- Job: holds the fixed cover of a tool carousel at a set distance below its carriage, so that a flat shutter can swing in the gap.
- Above: the carriage's aluminium floor, tapped M6. Its edge lies 10 mm from two of the four screw axes.
- Below: the cover, 3 mm steel sheet with 6.6 mm holes. An M6 screw at each of the four places draws it up toward the floor.
- In the gap: the shutter, 2 mm thick, between two slip washers of 0.8 mm. It needs about 0.4 mm of play in all.
- The shutter's edge comes within 18.6 mm of the nearest screw axis.
- Load: screw tension, about 6 kN. The cover's 7 kg hang from the screws.
- Coolant mist and fine chips.
- 1,600 a year.

The stack in the gap sets the height: 2 + 2 x 0.8 + 0.4 = 4 mm. I cut a plain ring from 4 mm aluminium plate, so the plate's own thickness gives that height and nothing needs facing. Its tolerance comes out of the 0.4 mm of play.

The bore is 6.6 mm, the usual clearance for M6 and the same as the hole in the cover. The outside is 24 mm, which leaves 6.6 mm to the swinging shutter and gives the thin cover a broad seat. At the two places near the floor's edge the ring overhangs by 2 mm, which does no harm.

The full ring has π/4 x (24² - 6.6²) = 418 mm², so 6 kN presses it with only 14 MPa. Aluminium carries that easily and doesn't rust in the mist. Tumbling takes off the burrs, which would otherwise tilt the seat.

The part in OpenSCAD (millimetres):

```openscad
// Shroud spacer.

$fn = 96;

shroud_top = 1507;
housing_bottom = 1511;

bore = 6.6;  // M6 clearance
outside = 24;
length = housing_bottom - shroud_top;

eps = 0.01;

difference() {
    cylinder(d = outside, h = length);
    translate([0, 0, -eps])
        cylinder(d = bore, h = length + 2 * eps);
}
```
